- A hollow gantry beam has an opening in its end plate, through which a fitter turns cables during assembly. This part closes it afterwards and comes off for service.
- All sizes are from the opening's centre. The opening is 104 mm wide and 72 mm high, with 12 mm corner radii.
- The end plate is 5 mm thick. It reaches 75 mm to each side, 60 mm up and 50 mm down.
- It has four M5 threads at ±61 mm across and ±32 mm up and down.
- Load: someone leaning on it, 200 N in the middle.
- Indoor hall, dust but no water jets. The beam is white, and this part is in plain view.
- Quantity: 100 a year.

This is a flat cover that is rarely removed, so a laser-cut blank of DC01 sheet, painted like the beam, does the job without a bend.

Sheet of 2 mm is enough. With 200 N in the middle of the 72 mm span, the moment is 200 × 72 / 4 = 3,600 N mm. About 100 mm of width carries it, which gives 54 MPa.

The outline is 136 x 88 mm. It overlaps the opening by 16 mm at the sides, where the screws are, and by 8 mm above and below. It stays 6 mm inside the end plate's lower edge, the nearest one.

Four 5.5 mm holes take the M5 screws and leave 4.2 mm of sheet to the edge. The corners are rounded to 6 mm, because hands pass here. There is no gasket, since only dust has to be kept out.

The model, in OpenSCAD:

```openscad
// Hand hole lid.

$fn = 96;

eps = 0.01;
SIDES = [-1, 1];
CLEAR_5 = 5.5;
HAND_LID = [136, 88];
HAND_LID_T = 2;
HAND_LID_R = 6;
HAND_LID_SCREW = [61, 32];

module rounded_rectangle(size, r) {
    offset(r = r)
        square([size[0] - 2 * r, size[1] - 2 * r], center = true);
}

module corners(along, across) {
    for (a = SIDES, b = SIDES)
        translate([a * along, b * across, 0])
            children();
}

module lid() {
    difference() {
        linear_extrude(height = HAND_LID_T)
            rounded_rectangle(HAND_LID, HAND_LID_R);

        corners(HAND_LID_SCREW[0], HAND_LID_SCREW[1])
            translate([0, 0, -eps])
                cylinder(d = CLEAR_5, h = HAND_LID_T + 2 * eps);
    }
}

lid();
```
